This upper shell hangs a splash-exposed steering servo on a tray by M4 screws at 68.5 x 17.5 mm; heights here are from the tray's face, x and y from the body's centre. It holds the 8 mm output shaft's upper bearing (14 x 3.5, underside at 10.3, x = 16.8) with a 7.8 x 1 O-ring above, and two 4.4 mm bushes at x = 1.4 and -11.8 with faces at 10.1, whose 3 mm pins end at 12.6, and it closes a 60 x 29 case (deck at -5.8, rim at -4.5, recess 57.5 x 26.5) over a 1.3 mm high seal, with 2 mm dowels at (8.6, ±11.1) standing 4 proud and 2.2 mm screws at (±26.15, ±10.65). The bearing pushes sideways with 262 N, and a 4 mm wide lug of radius 11.3, turning over a 23.2 mm gear between heights 5.8 and 9.9, must be stopped at ±95° against 2.94 N m; 20,000 are needed a year. The cover must also clear the wheels on the two pins: at x = 1.4 one of 22.0 mm up to -3.3 and one of 21.1 mm between 6.5 and 10.0; at x = -11.8 one of 22.1 mm up to -0.7, with a 12.8 mm cup up to 3.7 and a 7.7 mm pinion up to 10.0.

One piece has to take bearing load, stop load and tray screws, so that these forces meet without crossing a joint. At 20,000 a year, injection moulding in PA6-GF30 pays, and every feature draws vertically.

The ears are 3.5 thick, each stiffened by a rib 3 wide. Their 3 mm slots are narrower than an M4 shank. The roof is 1.8 thick, but only 0.9 over the end of the pin at x = 1.4, and 0.75 over the other, where the label's recess lies above it; a hump over the two bushes gives them depth, and a round boss does the same for bearing and O-ring.

The stops begin 7.1 from the shaft's axis and run back into the side wall and the dowel bosses. They meet the lug over about 14 mm²: 2.94 N m / 9.2 mm / 14 mm² = 23 MPa.

A spigot 0.8 thick stands on the deck, so it sets the seal's height at 1.0 whatever the screw torque. It stops short at the output gear, where the end wall is also thinned to about 1.2 to clear the teeth.

The model, in CadQuery:

```python
"""Top cover. z = 0 is the servo's underside, so the tray's face is at z = EAR_Z = 38; x and y are from the body's centre."""

import cadquery as cq
from math import cos, radians, sin, tan

LENGTH, WIDTH, CORNER = 60, 29, 2
DRAFT, EDGE, ROOT = 0.5, 0.35, 0.6  # ROOT: the radius of inside corners
SEAM_Z = 33.5
RIM_Z = 34
EAR_SPAN, EAR_Z, EAR_T = 76, 38, 3.5
MOUNT_X, MOUNT_Y, MOUNT_D, MOUNT_SLOT = 68.5, 17.5, 4.6, 3  # giant-servo tray, M4 screws
RIB_W, RIB_H, RIB_END, RIB_TOE = 3, 1.7, 36, 37.5
STEP_X, STEP_Z, TOP_Z = -24.6, 45, 50
LEDGE, PANEL_H, PANEL_EDGE = 0.9, 0.4, 0.25
HUMP_X, HUMP_Y, HUMP_Z = (-24.1, 4.5), (-5.8, 12.9), 51.8
HUMP_RAMP, HUMP_NOSE = 4.8, 1.1
LABEL_X, LABEL_W, LABEL_DEPTH = (-15, -2.2), 15, 0.15
DIMPLE_X, DIMPLE_D, DIMPLE_DEPTH = -4.7, 2.8, 0.45
BOSS_D, BOSS_EDGE_Z, BOSS_FLAT_D, BOSS_Z = 17, 53.7, 13.6, 54.1
MESH_2 = dict(module=0.4, pinion=12, wheel=54, face=2, z=35.3, backlash=0.07)
MESH_3 = dict(module=0.6, pinion=10, wheel=34, face=3.5, z=44.5, backlash=0.06)
MESH_4 = dict(module=0.7, pinion=12, wheel=32, face=6, z=37.8, backlash=0.07)
OUTPUT_X = 16.8
CENTRE_X = OUTPUT_X - MESH_4["module"] * (MESH_4["pinion"] + MESH_4["wheel"]) / 2
HOOD_X = CENTRE_X - MESH_2["module"] * (MESH_2["pinion"] + MESH_2["wheel"]) / 2
SEAT_PRESS = 0.02
END_PLAY = 0.1
LEAD_IN = 0.3
GEARS_TOP_Z = MESH_3["z"] + MESH_3["face"]
PIN_D = 3
BUSH_D, BUSH_L, BUSH_PROUD, PIN_RELIEF = 4.4, 2.3, 0.3, 0.5  # PIN_RELIEF: room over the pins in the top cover
COVER_BUSH_Z = GEARS_TOP_Z + END_PLAY
UPPER = dict(d=14, w=3.5, inner=9.6, outer=12.6)  # MR148: static rating 385 N, for 262 N
UPPER_BEARING_Z = 48.3
SHAFT_HOLE = 8.2
SEAL_POCKET_D = 9.65
SEAL_POCKET_H = 1.25
TRAVEL, OVERTRAVEL = 90, 5  # each way: as commanded, and on from there to the hard stop
LUG_W = 4
STOP_R, STOP_T, STOP_Z = 7.1, 2.6, 44.4  # the stop's inner end: where it stands and how thick it is; its underside
HOUSE_L, HOUSE_W = 55.6, 24.6  # room in the top cover
RIM_LAND = 0.25
DECK_Z = 32.2
SPIGOT_T = 0.8
WALL = 1.8
GEAR_ROOM_D, SPIGOT_GAP = 23.9, 10.4
DOWEL_X, DOWEL_Y, DOWEL_D, DOWEL_L, DOWEL_PLAY, DOWEL_BOSS_R = 8.6, 11.1, 2, 8, 0.02, 2.1  # ISO 2338
SCREW_INSET = 3.85
SCREW_X, SCREW_Y = LENGTH / 2 - SCREW_INSET, WIDTH / 2 - SCREW_INSET
SCREW_CLEAR = 2.6
SCREW_PILOT = 1.9
SQUEEZED = 0.77  # a seal's fitted thickness over its free one
SEAL_H = 1.3
GROOVE_Z = SEAM_Z + SQUEEZED * SEAL_H
SPIGOT_L, SPIGOT_W = HOUSE_L + 2 * SPIGOT_T, HOUSE_W + 2 * SPIGOT_T
CEILING_Z = TOP_Z + PANEL_H - WALL
SCREWS = [(sx * SCREW_X, sy * SCREW_Y) for sx in (-1, 1) for sy in (-1, 1)]
DOWELS = [(DOWEL_X, s * DOWEL_Y) for s in (-1, 1)]


def up(z):
    """A workplane that extrudes upward from z."""
    return cq.Workplane("XY", origin=(0, 0, z))


def down(z):
    """A workplane that extrudes downward from z."""
    return cq.Workplane(cq.Plane(origin=(0, 0, z), xDir=(1, 0, 0), normal=(0, 0, -1)))


def middle(span):
    return (span[0] + span[1]) / 2


def rounded(length, width, corner):
    return cq.Sketch().rect(length, width).vertices().fillet(corner)


def block(z, at, length, width, corner, height, edge, draft=DRAFT):
    """A drafted block that rises from z to a rounded edge, or the room of such a pocket."""
    return (
        up(z).center(*at)
        .placeSketch(rounded(length, width, corner))
        .extrude(height, taper=draft)
        .edges(">Z").fillet(edge)
    )


def screw_posts(radius, reach, top, turn=0):
    """The screw posts at one end of the case: round about the screws, and square where they reach into the walls."""
    return (
        down(top)
        .moveTo(SCREW_X + reach, SCREW_Y + reach)
        .lineTo(SCREW_X - radius, SCREW_Y + reach)
        .lineTo(SCREW_X - radius, SCREW_Y)
        .tangentArcPoint((SCREW_X, SCREW_Y - radius), relative=False)
        .lineTo(SCREW_X + reach, SCREW_Y - radius)
        .close()
        .extrude(top - DECK_Z, taper=DRAFT)
        .mirror("XZ", union=True)
        .rotate((0, 0, 0), (0, 0, 1), turn)
    )


def wall_bosses(x, y, radius, reach):
    """A boss on each side wall, at x and y: round toward the room, and square where it reaches into the wall."""
    return (
        down(CEILING_Z)
        .moveTo(x - radius, y)
        .threePointArc((x, y - radius), (x + radius, y))
        .lineTo(x + radius, y + reach)
        .lineTo(x - radius, y + reach)
        .close()
        .extrude(CEILING_Z - DECK_Z, taper=DRAFT)
        .mirror("XZ", union=True)
    )


def end_stops():
    # Each end stop meets the lug with its whole face, and is buttressed by the side wall and the dowel's boss
    half, wall = LUG_W / 2 - (CEILING_Z - MESH_4["z"]) * tan(radians(DRAFT)), HOUSE_W / 2 + 0.5
    turn = radians(TRAVEL + OVERTRAVEL)

    def beside_lug(r, back):
        return (
            OUTPUT_X + r * cos(turn) - (half + back) * sin(turn),
            r * sin(turn) + (half + back) * cos(turn),
        )

    return (
        down(CEILING_Z)
        .polyline([beside_lug(STOP_R, STOP_T), beside_lug(STOP_R, 0), beside_lug(wall + 0.2, 0),
                   (DOWEL_X, wall), (DOWEL_X, DOWEL_Y - 1.5)])
        .close()
        .extrude(CEILING_Z - STOP_Z, taper=DRAFT)
        .mirror("XZ", union=True)
    )


def panel(z, x0, x1):
    """A raised panel with a rounded edge, inside the ledge of a face at height z."""
    return block(z, (middle((x0, x1)), 0), x1 - x0 - 2 * LEDGE, WIDTH - 2 * LEDGE, CORNER - LEDGE,
                 PANEL_H, PANEL_EDGE, draft=10)


def seat(at, d, mouth, floor, lead=LEAD_IN):
    """The room of a round seat, with a lead-in at its mouth."""
    return (
        cq.Workplane("XZ")
        .polyline([(0, mouth), (d / 2 + lead * 0.6, mouth), (d / 2, mouth + lead), (d / 2, floor), (0, floor)])
        .close()
        .revolve(360, (0, 0, 0), (0, 1, 0))
        .translate((at[0], at[1], 0))
    )


panel_z, lean = TOP_Z + PANEL_H, tan(radians(DRAFT))
house_l, house_x = LENGTH / 2 - STEP_X, (LENGTH / 2 + STEP_X) / 2
hump_l, hump_w = HUMP_X[1] - HUMP_X[0], HUMP_Y[1] - HUMP_Y[0]
hump = (
    up(TOP_Z).center(middle(HUMP_X), middle(HUMP_Y))
    .placeSketch(
        rounded(hump_l + 0.6, hump_w + 0.1, 0.8),
        rounded(hump_l - HUMP_NOSE, hump_w - 0.3, 0.8).moved(cq.Location((-HUMP_NOSE / 2, 0, HUMP_Z - TOP_Z))),
    )
    .loft(ruled=True)
    .edges(">Z").fillet(EDGE)
)
# the ramp runs down through the panel's edge to the ledge
ramp = (
    cq.Workplane("XZ", origin=(HUMP_X[0], middle(HUMP_Y), TOP_Z))
    .polyline([(0, 0), (2 * HUMP_RAMP, 2 * (HUMP_Z - TOP_Z)), (-1, 2 * (HUMP_Z - TOP_Z)), (-1, 0)])
    .close()
    .extrude(hump_w / 2 + 0.1, both=True)
)
hump = hump.union(panel(TOP_Z, STEP_X, LENGTH / 2)).cut(ramp)

# ears, step and gear house rise from the parting line under the ears
cover = (
    block(EAR_Z, (0, 0), EAR_SPAN, WIDTH, CORNER, EAR_T, EDGE)
    .union(block(EAR_Z, (-LENGTH / 4, 0), LENGTH / 2, WIDTH, CORNER, STEP_Z - EAR_Z, EDGE))
    .union(block(EAR_Z, (house_x, 0), house_l, WIDTH, CORNER, TOP_Z - EAR_Z, EDGE))
    .union(down(EAR_Z).placeSketch(rounded(LENGTH, WIDTH, CORNER)).extrude(EAR_Z - RIM_Z, taper=DRAFT))
)

# raised panels, hump, label recess and dimple
label = (
    up(HUMP_Z - LABEL_DEPTH).center(middle(LABEL_X), middle(HUMP_Y))
    .placeSketch(rounded(LABEL_X[1] - LABEL_X[0], LABEL_W, 0.5))
    .extrude(LABEL_DEPTH)
)
ball = (DIMPLE_D ** 2 / 4 + DIMPLE_DEPTH ** 2) / (2 * DIMPLE_DEPTH)
dimple = cq.Workplane("XZ", origin=(DIMPLE_X, 0, HUMP_Z - LABEL_DEPTH - DIMPLE_DEPTH + ball)).sphere(ball)
cover = cover.union(panel(STEP_Z, -LENGTH / 2, -LENGTH / 4)).union(hump).cut(label).cut(dimple)

# bearing boss, with a raised disc round the shaft
boss = (
    cq.Workplane("XZ", origin=(OUTPUT_X, 0, 0))
    .polyline([(0, panel_z), (BOSS_D / 2, panel_z), (BOSS_D / 2 - 0.1, BOSS_EDGE_Z), (BOSS_FLAT_D / 2, BOSS_EDGE_Z),
               (BOSS_FLAT_D / 2 - 0.1, BOSS_Z), (0, BOSS_Z)])
    .close()
    .revolve(360, (0, 0, 0), (0, 1, 0))
    .edges("%CIRCLE")
    .filter(lambda e: e.Center().z > panel_z + 0.1 and abs(e.radius() - BOSS_FLAT_D / 2) > 0.01)
    .fillet(EDGE)
)
cover = cover.union(boss)

# ear ribs and slotted mounting holes
ribs = (
    cq.Workplane("XZ")
    .polyline([(-RIB_TOE, EAR_Z + EAR_T), (RIB_TOE, EAR_Z + EAR_T), (RIB_END, EAR_Z + EAR_T + RIB_H),
               (-RIB_END, EAR_Z + EAR_T + RIB_H)])
    .close()
    .extrude(RIB_W / 2, both=True)
)
mount_holes = (
    down(EAR_Z + EAR_T)
    .rarray(MOUNT_X, MOUNT_Y, 2, 2)
    .circle(MOUNT_D / 2)
    .extrude(EAR_T, taper=DRAFT)
)
mount_slots = (
    down(EAR_Z + EAR_T)
    .rarray(EAR_SPAN, MOUNT_Y, 2, 2)
    .rect(EAR_SPAN - MOUNT_X, MOUNT_SLOT)
    .extrude(EAR_T, taper=DRAFT)
)
cover = cover.union(ribs).cut(mount_holes).cut(mount_slots)

# the seal's groove, and the spigot, which enters the middle case and stands on its deck
groove = (
    up(RIM_Z)
    .placeSketch(rounded(LENGTH - 2 * RIM_LAND - 0.1, WIDTH - 2 * RIM_LAND - 0.1, CORNER - RIM_LAND))
    .extrude(GROOVE_Z - RIM_Z, taper=20)
)
spigot = (
    up(DECK_Z)
    .placeSketch(rounded(SPIGOT_L, SPIGOT_W, 1))
    .extrude(GROOVE_Z - DECK_Z)
    .edges("<Z").chamfer(LEAD_IN)
)
cover = cover.cut(groove).union(spigot)

# gear room, under step, house and hump
low_z = STEP_Z + PANEL_H - WALL
room_x = (STEP_X + WALL, HOUSE_L / 2)
cover = (
    cover
    .cut(block(DECK_Z, (-HOUSE_L / 4, 0), HOUSE_L / 2, HOUSE_W, 1, low_z - DECK_Z, ROOT))
    .cut(block(DECK_Z, (middle(room_x), 0), room_x[1] - room_x[0], HOUSE_W, 1, CEILING_Z - DECK_Z, ROOT))
    .cut(block(CEILING_Z, (middle(HUMP_X) + 1.3, middle(HUMP_Y)), hump_l - HUMP_RAMP - WALL, hump_w - 2 * WALL, 1,
               HUMP_Z - WALL - CEILING_Z, ROOT, draft=5))
)

# screw posts and dowel bosses
for turn, top in ((0, CEILING_Z), (180, low_z)):
    cover = cover.union(screw_posts(2.6, 2.2, top, turn))
cover = cover.union(wall_bosses(DOWEL_X, DOWEL_Y, DOWEL_BOSS_R, 1.6))

# the end wall is thinned round the output wheel and its lug, and the spigot stops short of it
cover = (
    cover
    .cut(up(DECK_Z).center(OUTPUT_X, 0).circle(GEAR_ROOM_D / 2).extrude(CEILING_Z - DECK_Z, taper=DRAFT))
    .cut(up(DECK_Z).center(HOUSE_L / 2, 0).rect(2 * SPIGOT_T + 0.2, SPIGOT_GAP).extrude(GROOVE_Z - DECK_Z))
)

# end stops, bush bosses and the bearing's collar
bush_bosses = (
    down(HUMP_Z - WALL)
    .pushPoints([(CENTRE_X, 0), (HOOD_X, 0)])
    .circle(BUSH_D / 2 + 1.4)
    .extrude(HUMP_Z - WALL - COVER_BUSH_Z - BUSH_PROUD, taper=2)
)
collar = down(CEILING_Z).center(OUTPUT_X, 0).circle(UPPER["d"] / 2 + 1.4).extrude(CEILING_Z - UPPER_BEARING_Z)
cover = cover.union(end_stops()).union(bush_bosses).union(collar)

# seats of bearing, shaft seal and bushes
seal_z = UPPER_BEARING_Z + UPPER["w"]
cover = (
    cover
    .cut(seat((OUTPUT_X, 0), UPPER["d"] - SEAT_PRESS, UPPER_BEARING_Z, seal_z))
    .cut(seat((OUTPUT_X, 0), SEAL_POCKET_D, seal_z, seal_z + SEAL_POCKET_H, lead=0.5))
    .cut(up(0).center(OUTPUT_X, 0).circle(SHAFT_HOLE / 2).extrude(BOSS_Z))
)
for x in (CENTRE_X, HOOD_X):
    cover = (
        cover
        .cut(seat((x, 0), BUSH_D, COVER_BUSH_Z + BUSH_PROUD, COVER_BUSH_Z + BUSH_L))
        .cut(seat((x, 0), PIN_D + 0.2, COVER_BUSH_Z + BUSH_L, COVER_BUSH_Z + BUSH_L + PIN_RELIEF))
    )

# pilot holes of the case screws and seats of the dowels, cored up to the roof
for x, y in [*SCREWS, *DOWELS]:
    depth = (CEILING_Z if x > 0 else low_z) - DECK_Z
    cover = cover.cut(
        cq.Solid.makeCone(SCREW_PILOT / 2, SCREW_PILOT / 2 - depth * lean, depth, cq.Vector(x, y, DECK_Z))
    )
for x, y in SCREWS:
    cover = cover.cut(cq.Solid.makeCone(SCREW_CLEAR / 2, SCREW_PILOT / 2 - 0.1, 0.6, cq.Vector(x, y, DECK_Z)))
for at in DOWELS:
    cover = cover.cut(seat(at, DOWEL_D + DOWEL_PLAY, DECK_Z, DECK_Z + DOWEL_L / 2 + 0.4))

result = cover
```
